A bin stand on a vehicle's deck needs an upright at one side. From the deck, the stand is 747 mm high. Three crossbars meet the post, their upper faces at 257, 498 and 747 mm; the middle one carries the shelf. They are held by 25 mm corner brackets with M5 screws and nuts for a 6 mm slot. Users will want to move the shelf later without drilling.

The deck has one 6.6 mm hole under the post, and an M6 screw comes up through it, reaching about 12 mm into the post. The post carries half of the stand's load, some 34 N. When the vehicle brakes at 0.1 g, that adds 3.4 N sideways at half a metre's height.

A shelf that moves without drilling wants a slot along the whole post, and the brackets' nuts already ask for a 6 mm one. So I saw the post from standard 25 mm slotted profile, anodised 6063, 747 mm long. It has a slot on all four sides, which leaves the others free for later additions.

The profile's core hole is 5 mm, the tapping size for M6. The foot therefore needs only a thread, 15 mm deep, and no plate or bracket on the deck.

Braking tips the post with 3.4 N × 0.5 m = 1.7 N m. Over the 12.5 mm from screw to edge that pulls the M6 with about 140 N, which is little for it. The top end is flush with the highest bar.

The part in build123d (millimetres):

```python
"""Stand post."""

import math
from dataclasses import dataclass
from build123d import *

PITCH = {2: 0.4, 3: 0.5, 4: 0.7, 5: 0.8, 6: 1, 8: 1.25}


def polar(r, angle):
    return r * math.cos(math.radians(angle)), r * math.sin(math.radians(angle))


BEAM_H = 130
DECK_T = 3.04
DECK = BEAM_H + DECK_T
PROFILE = 25
SLOT = 6.2
STAND_TOP = 880
DOWN = (Align.CENTER, Align.CENTER, Align.MAX)
FLIP = Rot(180, 0, 0)


@dataclass
class Holes:
    """A pattern of like holes. Each spot lies on the face and looks out of it."""
    name: str
    spots: list
    d: float
    depth: float
    pitch: float = 0  # tapped
    ream: bool = False
    through: bool = False
    flat: bool = False  # flat floor
    spare: float = 0  # drilled on under the reamer
    sink: float = 0  # countersink's diameter
    bore: tuple = ()  # counterbore's diameter and depth

    @property
    def drill(self):
        return round(self.d - self.pitch + 0.001, 1) if self.pitch else round(self.d - 0.2, 1) if self.ream else self.d

    @property
    def drilled(self):
        return self.depth + (0 if self.through else 3 * self.pitch + self.spare)


def tapped(name, spots, m, depth, **more):
    return Holes(name, spots, m, depth, pitch=PITCH[m], **more)


def drill(*patterns):
    for holes in patterns:
        with Locations(*holes.spots):
            Cylinder(holes.d / 2, holes.depth, align=DOWN, rotation=(0, 0, 40), mode=Mode.SUBTRACT)
            if holes.drilled > holes.depth:
                Cylinder(holes.drill / 2, holes.drilled, align=DOWN, mode=Mode.SUBTRACT)
            if holes.sink:
                Cone(holes.d / 4, holes.sink / 2, holes.sink / 2 - holes.d / 4, align=DOWN, rotation=(0, 0, 40), mode=Mode.SUBTRACT)
            if holes.bore:
                Cylinder(holes.bore[0] / 2, holes.bore[1], align=DOWN, mode=Mode.SUBTRACT)


def profile_outline(cells):
    """A slotted profile of one or two square cells, which follow each other along Y."""
    h = PROFILE / 2
    half = [(h, SLOT / 2), (h - 2, SLOT / 2), (h - 2, 6.2), (8, 6.2), (4.7, 2.9)]
    slot = [(u, -v) for u, v in half] + half[::-1]
    corner = [(h, h - 1.5), (h - 0.4, h - 0.4), (h - 1.5, h)]
    points = []
    for angle, row in ((0, range(cells)), (90, [cells - 1]), (180, range(cells)[::-1]), (270, [0])):
        c, s = polar(1, angle)
        for cell, shape in [*((k, slot) for k in row), (row[-1], corner)]:
            points += [(round(u * c - v * s, 3), round(u * s + v * c + cell * PROFILE, 3)) for u, v in shape]
    return points


def stand_post_holes(cells):
    return [tapped("deck screws", [Pos(0, k * PROFILE, 0) * FLIP for k in range(cells)], 6, 15)]


length = STAND_TOP - DECK
cells = 1
post = True

with BuildPart() as profile:
    with BuildSketch():
        Polygon(*profile_outline(cells), align=None)
        with Locations(*[(0, k * PROFILE) for k in range(cells)]):
            Circle(2.5, mode=Mode.SUBTRACT)
        if cells > 1:
            with Locations((0, PROFILE / 2)):
                Rectangle(PROFILE - 5, 8, mode=Mode.SUBTRACT)
    extrude(amount=length)
    if post:
        drill(*stand_post_holes(cells))

result = profile.part
```
